- Turns the tool in a drilling machine, inside a quill that feeds 130 mm down. The drive stays above.
- Datum: lower end z = 0, z up, quill home.
- Tool: Morse 3 shank with tang; the quill's drift window is centred at z 96.
- Lip seal on 40 mm, z 16 to 23.
- Tapered bearing 30207 (bore 35), back face at z 24.
- Second lip seal on 35 mm, z 65 to 73.
- Tapered bearing 30206 (bore 30), back face at z 284, set by an M30x1.5 nut and tab washer above it.
- Drive: a hub for splines 6 x 21 x 25 mm, z 308 to 378, engaged over the whole feed.
- A cover closes the space at z 551.
- 2100 N of thrust, 36 N m, up to 2500 rpm. 200 a year.

The drive stays still while the spindle drops 130 mm, so the tail carries long splines from z 300 to 540. At full feed their top is at z 410, still 32 mm above the hub.

The diameters step down from the nose, 40, 35, 30 and 25 mm, so both bearings, the upper seal and the nut pass from the tail. A 19.5 mm neck separates thread and splines. It is the thinnest round section, and 36 N m makes 25 MPa of shear there.

The Morse socket opens into a cross slot 37 x 8.2 mm, where a drift pushes on the tang. A short groove through the thread takes the washer's tab.

I use 42CrMo4 because the nose must be hard: shanks and drifts wear the socket. The blank is turned against the tailstock and splined on the dividing head, then the nose is hardened. Bearing seats and socket are ground last, in one holding, so that the tool runs true to the bearings.

The part in CadQuery (millimetres):

```python
"""Spindle. Here z = 0 lies 62 mm above its lower end, so the brief's heights are 62 mm greater."""

import math
import cadquery as cq

PLAY = 0.05  # running fits, off the shaft
SEAT = 0.007
ROOT_R = 0.8  # at the shoulders of hardened pieces
QUILL_TOP = 222
LOWER_BEARING, LOWER_BEARING_Z = (35, 72, 18.25), -38  # 30207
UPPER_BEARING = (30, 62, 17.25)
CHIP_SEAL, CHIP_SEAL_Z = (35 - PLAY, 55, 8), 3  # between the drift windows and the lower bearing
CHIP_SEAL_TOP = CHIP_SEAL_Z + CHIP_SEAL[2]
SEAL_LAND_TOP = CHIP_SEAL_TOP + 2
SPINDLE_NOSE_D, SPINDLE_Z, SPINDLE_THREAD_TOP, SPINDLE_TOP = 40, -62, QUILL_TOP + 11, 478
MORSE_D, MORSE_TAPER, MORSE_DEPTH = 23.825, 0.0502, 84  # Morse 3
DRIFT_Z = 34
DRIFT_SLOT = (37, 8.2)
SPLINE_COUNT, SPLINE_ROOT, SPLINE_D, SPLINE_W, SPLINE_Z = 6, 21, 25, 5, 238  # ISO 14, 6 x 21 x 25
SPLINE_NECK_D = 19.5
SPLINE_UNDERCUT = 0.6
SPLINE_R = 0.5
UPPER_SEAT_Z = QUILL_TOP - 21
TAB_SLOT, TAB_SLOT_FLOOR = (18, 5), (UPPER_BEARING[0] / 2 - 2.2, 0, SPINDLE_THREAD_TOP - 5)


def spline_corners(play=0, undercut=0):
    """The corners of the splines, one of which is centred on +x; shaft and hub are centred by the flanks."""
    half = (SPLINE_W - play) / 2
    root, tip = math.sqrt(((SPLINE_ROOT - undercut) / 2) ** 2 - half ** 2), SPLINE_D / 2 + 0.2
    corners = []
    for k in range(SPLINE_COUNT):
        a = 2 * math.pi * k / SPLINE_COUNT
        for x, y in ((root, -half), (tip, -half), (tip, half), (root, half)):
            corners.append((x * math.cos(a) - y * math.sin(a), x * math.sin(a) + y * math.cos(a)))
    return corners


nose_r, lower_r, upper_r, spline_r = SPINDLE_NOSE_D / 2, LOWER_BEARING[0] / 2, UPPER_BEARING[0] / 2, (SPLINE_D - PLAY) / 2
lower_top, thread_top, socket = LOWER_BEARING_Z + LOWER_BEARING[2], SPINDLE_THREAD_TOP, SPINDLE_Z + MORSE_DEPTH

spindle = (
    cq.Workplane("XZ")
    .moveTo(MORSE_D / 2, SPINDLE_Z)
    .lineTo(nose_r - 2, SPINDLE_Z)
    .lineTo(nose_r, SPINDLE_Z + 2)
    .lineTo(nose_r, LOWER_BEARING_Z)
    .lineTo(lower_r + SEAT + ROOT_R, LOWER_BEARING_Z)
    .tangentArcPoint((-ROOT_R, ROOT_R))
    .lineTo(lower_r + SEAT, lower_top)
    .lineTo(CHIP_SEAL[0] / 2, lower_top + 1)
    .lineTo(CHIP_SEAL[0] / 2, SEAL_LAND_TOP)
    .lineTo(lower_r - 0.3, SEAL_LAND_TOP + 1)
    .lineTo(lower_r - 0.3, UPPER_SEAT_Z - 4)
    .lineTo(upper_r, UPPER_SEAT_Z)
    .lineTo(upper_r, thread_top - 1)
    .lineTo(upper_r - 1, thread_top)
    .lineTo(SPLINE_NECK_D / 2, thread_top)
    .lineTo(SPLINE_NECK_D / 2, SPLINE_Z)
    .lineTo(spline_r, SPLINE_Z)
    .lineTo(spline_r, SPINDLE_TOP - 1.5)
    .lineTo(spline_r - 1.5, SPINDLE_TOP)
    .lineTo(0, SPINDLE_TOP)
    .lineTo(0, socket)
    .lineTo((MORSE_D - MORSE_TAPER * MORSE_DEPTH) / 2, socket)
    .close()
    .revolve(360, (0, 0, 0), (0, 1, 0))
)

splines = (
    cq.Workplane("XY", origin=(0, 0, SPLINE_Z))
    .polyline(spline_corners(PLAY, SPLINE_UNDERCUT))
    .close()
    .extrude(SPINDLE_TOP - SPLINE_Z)
    .edges("|Z")
    .filter(lambda e: math.hypot(e.Center().x, e.Center().y) < SPLINE_ROOT / 2)
    .fillet(SPLINE_R)
)
spline_gaps = (
    cq.Workplane("XY", origin=(0, 0, SPLINE_Z))
    .circle(SPLINE_D)
    .extrude(SPINDLE_TOP - SPLINE_Z)
    .cut(splines)
)
drift_slot = (
    cq.Workplane("YZ", origin=(-nose_r, 0, DRIFT_Z))
    .slot2D(DRIFT_SLOT[0], DRIFT_SLOT[1], 90)
    .extrude(SPINDLE_NOSE_D)
)
tab_slot = (
    cq.Workplane("YZ", origin=TAB_SLOT_FLOOR)
    .slot2D(TAB_SLOT[0], TAB_SLOT[1], 90)
    .extrude(3)
)

result = spindle.cut(spline_gaps).cut(drift_slot).cut(tab_slot)
```
